- The hand's hold on the end of a steel lever that locks a lathe tool post, used many times a day.
- Lever, counted from its end shoulder: bar 16 mm across with a 0.5 mm chamfer; beyond the shoulder a stub M10 × 1.5, 23 mm long, of which the first 2.4 mm is relieved. The grip seats on the shoulder.
- It may reach up to 50 mm beyond the shoulder, to stay inside the post's turning circle.
- Sideways pull of 100 N in normal use, 250 N at most.
- Wet with oil and coolant, with hot chips about.
- Cheap to make; a few thousand euros may be spent on tooling.
- 3,000 a year.

Hot chips and coolant rule out soft plastics, and a turned steel knob would cost more per piece. Bakelite, compression moulded, stands both.

The mould parts at the largest diameter, about 23 mm, which lies 26 mm from the lever's shoulder. From there the shape tapers to 18 mm at both ends, so each half has draft, and the wider outer part stops the hand slipping off. The crown is rounded with R3 and the ends with R1.

At the foot, 18 mm covers the 16 mm bar and leaves 4 mm of wall round the thread. The thread is moulded on a core that unscrews. Its hole is 25 mm deep, so the grip seats on the shoulder before the stub reaches the bottom. The whole is 33 mm long, which leaves 8 mm solid at the end.

CAD program (CadQuery, mm):

```python
"""Grip."""

import cadquery as cq

GRIP_L, GRIP_D, GRIP_END_D, GRIP_NOSE, GRIP_R, GRIP_CROWN_R = 33, 23.5, 18, 6.5, 1, 3
GRIP_THREAD = 10
GRIP_HOLE_DEPTH = 25

grip = (
    cq.Workplane("XZ")
    .polyline([(0, 0), (GRIP_END_D / 2, 0), (GRIP_D / 2, GRIP_L - GRIP_NOSE), (GRIP_END_D / 2, GRIP_L),
               (0, GRIP_L)])
    .close()
    .revolve(360, (0, 0, 0), (0, 1, 0))
    .edges(cq.selectors.RadiusNthSelector(-1))
    .fillet(GRIP_CROWN_R)
    .faces("<Z or >Z")
    .edges()
    .fillet(GRIP_R)
    .faces("<Z")
    .workplane(origin=(0, 0, 0))
    .hole(GRIP_THREAD, GRIP_HOLE_DEPTH)
)

result = grip
```
